This part closes the top of a pipette's counter frame. Datum: dial axis, underside z = 0, front is -y.

Frame: Ø1.6 pegs at (±8.8, -2), to be melted over at z = 2; a post for a 2.2 mm screw at (0, 9.8). The dial hub is Ø10.6 up to z = 2, then Ø10 with a 10 × 1.5 O-ring that must brake it; a gear turns above z = 4.2. Ø1 axles: one passes through at (0, -9) to a Ø3.7 pinion, one ends at (3.92, -12.92), z = 1.1. The counter's top wheel, on the first axle, ends at z = -1.65 and must be kept from rising.

A lock slider moves 2.5 mm vertically. Its leg is 3.4 × 1.8 at y = -13.1; its head has 5.3 × 0.9 rails at y = -10.2, above z = 10, and takes 40 N sideways. Its sprung nose must click at both ends, against the front edge at y = -15.

The housing presses that edge with 10 N at x = ±3.6. The ejector lands on the top near (±4, -13.4) with 40 N. The dial wheel starts at z = 20.5. We need 50,000 yearly.

The bridge holds axles, hub and lock in line, so stiffness decides: PBT-GF30, injection moulded, on a 2 mm plate.

The ejector's landing is the hard case. Its 40 N acts 5.9 mm in front of the plate's bare strip, which is 9.6 mm wide: 236 N·mm over 6.4 mm³ is 37 MPa. The plate's sides beside the hub bore carry more. The load is 11.4 mm in front of the pegs and the screw 11.8 mm behind them, so the screw pulls with 38.6 N, and 9.8 mm from it, at the bore's middle, that makes 379 N·mm. Two sides of 2.15 × 2 mm, each with 1 × 2.1 mm of the O-ring's housing on top, give 6.7 mm³: 56 MPa, under half of the 130 MPa or so at which this grade breaks.

A ring on top, Ø12.6 inside and 2.1 mm high, squeezes the O-ring's 1.5 mm cord to 1.3 mm. The hub runs in a 10.7 mm bore, and the axles in 1.06 mm bores.

For the lock, a tower 10 mm wide rises to z = 20.1, just under the wheel. Slots in it guide the slider's head and rails, so the 40 N goes into the tower beside the teeth and not down the thin leg. The click comes from a ridge 0.6 mm high on the front edge. The mould parts through its crest, so the ridge needs no slide.

CAD program (CadQuery, mm):

```python
"""Bridge."""

from math import cos, radians, sin, tan
import cadquery as cq

COLLAR_R = 12.2
SCREW_D = 2.2
BOSS_D = 4.4
PLATFORM = 55
PLATE = 2
BRIDGE_Z, GLAND_H, POST_Y, COLUMNS = 78.5, 2.1, 9.8, [(-8.8, -2), (8.8, -2)]
DIGIT_Z = 56.9
DIGIT_PITCH = 5
AXLE_D = 1
AXLE_PLAY = 0.06
BACKLASH = 0.16  # a tooth is thinner by so many modules
DRIVE_GEAR, DRIVE_PINION = (0.3, 50, -0.3, BACKLASH), (0.3, 10, 0.3, BACKLASH)  # module, teeth, shift, backlash
DIGIT_GEAR, CARRY_GEAR = (0.4, 20, -0.2, 0), (0.4, 8, 0.2, BACKLASH)
COUNTER_Y = -DRIVE_GEAR[0] * (DRIVE_GEAR[1] + DRIVE_PINION[1]) / 2
CARRY_ANGLE, CARRY_REACH = -45, DIGIT_GEAR[0] * (DIGIT_GEAR[1] + CARRY_GEAR[1]) / 2
CARRY, CARRY_SEAT = [(r * cos(radians(CARRY_ANGLE)), COUNTER_Y + r * sin(radians(CARRY_ANGLE)))
                     for r in (CARRY_REACH, CARRY_REACH - AXLE_PLAY)]
AXLE_Z = PLATFORM - 0.8
CARRY_AXLE_L = 25.4
WHEEL_Z = 99
JOURNAL_R = 5
GLAND = 1.3
BEARING_R = 5.3
LOCK_TRAVEL, LOCK_T, LOCK_ARM, LOCK_LEG_Y, LOCK_LEG, GUIDE_TOP = 2.5, 3.4, 91.5, -13.1, 1.8, 84.5
RIDGE_Y = -15.6
DETENT = 0.6
RAIL_Y, RAIL_T, RAIL_SPAN, TOWER_W, TOWER_TOP = -10.2, 0.9, 5.3, 10, WHEEL_Z - 0.4
JAW_R = 9
JAW_H = 3
JAW_Z = LOCK_ARM - JAW_H
PEG_R = 0.8


def pins(places, radius, start, end):
    """Upright round pins, or holes, from one height to another."""
    return cq.Workplane("XY", origin=(0, 0, start)).pushPoints(places).circle(radius).extrude(end - start)


gland = JOURNAL_R + GLAND
plan = (
    cq.Sketch()
    .circle(gland + 1.2)
    .push([(0, COLUMNS[0][1])])
    .slot(2 * COLUMNS[1][0], 3.4)
    .push([(0, POST_Y - 2)])
    .slot(4, BOSS_D + 0.2, angle=90)
    .push([(0, RIDGE_Y + DETENT + 11 / 2)])
    .rect(9.6, 11)
    .push([CARRY, (-CARRY[0], CARRY[1])])
    .circle(1.5)
    .reset()
    .clean()
)
bridge = cq.Workplane("XY").placeSketch(plan).extrude(PLATE)
bridge = bridge.union(pins([(0, 0)], gland + 1, PLATE, PLATE + GLAND_H))
bridge = bridge.union(pins([(0, COUNTER_Y)], 1.5, DIGIT_Z + 4 * DIGIT_PITCH + 0.05 - BRIDGE_Z, 0))

# guide of the lock slider
guide = (
    cq.Workplane("XY", origin=(0, RIDGE_Y + DETENT + (LOCK_LEG + 2) / 2, PLATE))
    .rect(LOCK_T + 2.2, LOCK_LEG + 2)
    .extrude(GUIDE_TOP - BRIDGE_Z - PLATE)
)
bridge = bridge.union(guide)

# the tower guides the slider's head, and takes the wheel's torque off the jaw
tower_plan = (
    cq.Sketch()
    .circle(COLLAR_R - 0.15)
    .circle(JAW_R + 0.1, mode="s")
    .push([(0, -10)])
    .rect(TOWER_W, 20, mode="i")
    .push([(0, COUNTER_Y)])
    .circle(2, mode="s")
    .reset()
    .clean()
)
tower = (
    cq.Workplane("XY", origin=(0, 0, PLATE))
    .placeSketch(tower_plan)
    .extrude(TOWER_TOP - BRIDGE_Z - PLATE, taper=0.5)
)
bridge = bridge.union(tower)
flare = 2 * (TOWER_TOP - JAW_Z) * tan(radians(0.5))
for y, width, depth in ((COUNTER_Y, LOCK_T + 0.2, 8), (RAIL_Y, RAIL_SPAN + 0.2, RAIL_T + 0.1)):
    bridge = bridge.cut(
        cq.Workplane("XY", origin=(0, y, JAW_Z - BRIDGE_Z))
        .rect(width, depth)
        .workplane(offset=TOWER_TOP - JAW_Z)
        .rect(width + flare, depth + flare)
        .loft(ruled=True)
    )
bridge = bridge.cut(cq.Workplane("XY", origin=(0, LOCK_LEG_Y, 0)).box(LOCK_T + 0.2, LOCK_LEG + 0.2, 20))

# ridge of the detent
ridge = (
    cq.Workplane("YZ")
    .polyline([(RIDGE_Y + DETENT, 0), (RIDGE_Y + DETENT, (PLATE + LOCK_TRAVEL) / 2), (RIDGE_Y, PLATE / 2)])
    .close()
    .extrude(LOCK_T / 2 + 0.5, both=True)
)
bridge = (
    bridge.union(ridge)
    .cut(pins([(0, 0)], BEARING_R + 0.05, 0, PLATE))
    .cut(pins([(0, 0)], gland, PLATE, PLATE + GLAND_H))
    .cut(pins([(0, COUNTER_Y)], (AXLE_D + AXLE_PLAY) / 2, -2, PLATE))
    .cut(pins([CARRY_SEAT], (AXLE_D + AXLE_PLAY) / 2, 0, AXLE_Z + CARRY_AXLE_L + 0.1 - BRIDGE_Z))
    .cut(pins(COLUMNS, PEG_R + 0.06, 0, PLATE))
    .cut(pins([(0, POST_Y)], SCREW_D / 2 + 0.1, 0, PLATE))
)

result = bridge
```
